- Job: the lower half of a flat oil tube, one of a stack in an oil cooler. It also links its tube to the one below.
- Datum: its flat underside, z = 0; x from mid-length; oil columns at x = ±110 mm.
- Upper half: its flat inner face is at z = +4. Its skirt closes round this part at 12° to the vertical and is 30.2 mm wide inside at that height, with a 0.5 mm corner radius.
- Tube below: at each column it offers a flat ring at z = -4.1, 20.5 mm across, with a 16.2 mm hole in 1 mm sheet.
- Inside lies a corrugated strip 3 mm high; underneath lie air fins between x = ±94. Both are bare 3003 aluminium.
- The column carries 10 L/min at no more than 1.2 m/s.
- Pressure: 20 bar working, 30 bar proof, oil up to 80 °C.
- Quantity: 72,000 a year.

This half has to locate the stack as well as seal it. It is 1 mm 3003 sheet with 4343 cladding on both faces, which supplies the filler for the bare strip and fins.

The wall slopes at 12°, so the other half's skirt can be clinched onto it. The edge is rounded by 0.5 mm and bears right in the corner of the upper half, so the furnace clamp presses on solid metal.

At each column a cup goes down 4.1 mm to the neighbour's ring. From it a collar of 16 mm outside diameter projects 2 mm: through the 1 mm sheet and 1 mm beyond. It centres each tube on the next without a jig pin.

The collar's 14 mm bore has 154 mm² of area, so 10 L/min flows at 1.08 m/s. The collar makes this a four-stage draw, and the bore is pierced last so that drawing can't distort it.

The part in FreeCAD (millimetres):

```python
"""Lower plate, drawn upside down: the flat underside is at z = 0, but the cups and collars point to +z and the skirt to -z."""

import FreeCAD as App
import Part
from FreeCAD import Vector
from math import cos, radians, sin, tan

PORT_PITCH, CORE_DEPTH = 220, 32
TUBE_PITCH = 14.1
TUBE_H = 5
PLATE_T = 1  # thick enough for the soft cups to bear the proof test at 30 bar
RIM_R, NECK_D, CUP_R, UPPER_CUP_H = 1.5, 22, 1.5, 5
CLINCH = 12
COLLAR_D = 16
COLLAR_H = 2
SKIRT_H = TUBE_H - PLATE_T
FIN_H = TUBE_PITCH - TUBE_H
NESTED_DEPTH = CORE_DEPTH - 2 * (PLATE_T + (TUBE_H - 2 * RIM_R) * sin(radians(CLINCH))) / cos(radians(CLINCH))
LOWER_CUP_H, COLLAR_BORE = FIN_H - UPPER_CUP_H, COLLAR_D - 2 * PLATE_T
PORTS = [Vector(-PORT_PITCH / 2, 0, 0), Vector(PORT_PITCH / 2, 0, 0)]


def tray_form(width, slope, cup_h):
    """The outside of a tube plate: a long tray whose skirt slopes out or in, with a cup at each end that rises straight from the rim."""
    top = width / 2 - RIM_R * (1 - tan(radians(45 - slope / 2)))
    bottom = top + SKIRT_H * tan(radians(slope))
    origin, up = Vector(0, 0, 0), Vector(0, 0, 1)

    x = -PORT_PITCH / 2
    profile = Part.makePolygon([
        Vector(x, -bottom, -SKIRT_H),
        Vector(x, bottom, -SKIRT_H),
        Vector(x, top, 0),
        Vector(x, -top, 0),
        Vector(x, -bottom, -SKIRT_H),
    ])
    middle = Part.Face(profile).extrude(Vector(PORT_PITCH, 0, 0))
    end = Part.makeCone(bottom, top, SKIRT_H, Vector(0, 0, -SKIRT_H), up, 180)
    end = end.rotated(origin, up, 90).translated(PORTS[0])
    tray = middle.multiFuse([end, end.rotated(origin, up, 180)]).removeSplitter()
    top_face = max(tray.Faces, key=lambda f: f.CenterOfMass.z)
    tray = tray.makeFillet(RIM_R, top_face.Edges)

    cup = Part.makeCone(
        (width - RIM_R) / 2, NECK_D / 2, cup_h + PLATE_T / 2, PORTS[1] - Vector(0, 0, PLATE_T / 2)
    )
    cups = [cup, cup.rotated(origin, up, 180)]
    collars = [
        Part.makeCylinder(COLLAR_D / 2, COLLAR_H, port + Vector(0, 0, cup_h))
        for port in PORTS
    ]

    form = tray.multiFuse(cups)
    # the foot and the neck of each cup
    edges = [
        edge
        for face in form.Faces
        if isinstance(face.Surface, Part.Cone) and face.CenterOfMass.z > 0
        for edge in face.Edges
        if not isinstance(edge.Curve, Part.Line)
    ]
    return form.makeFillet(CUP_R, edges).multiFuse(collars).Solids[0]


def lowest_face(shape):
    return min(shape.Faces, key=lambda f: f.CenterOfMass.z)


form = tray_form(NESTED_DEPTH, CLINCH, LOWER_CUP_H)

plate = form.makeThickness([lowest_face(form)], -PLATE_T, 1e-4, True)
rim = lowest_face(plate).OuterWire
plate = plate.makeFillet(RIM_R - PLATE_T, rim.Edges)
bores = [Part.makeCylinder(COLLAR_BORE / 2, FIN_H, port) for port in PORTS]

result = plate.cut(bores).removeSplitter()
Part.show(result)
```
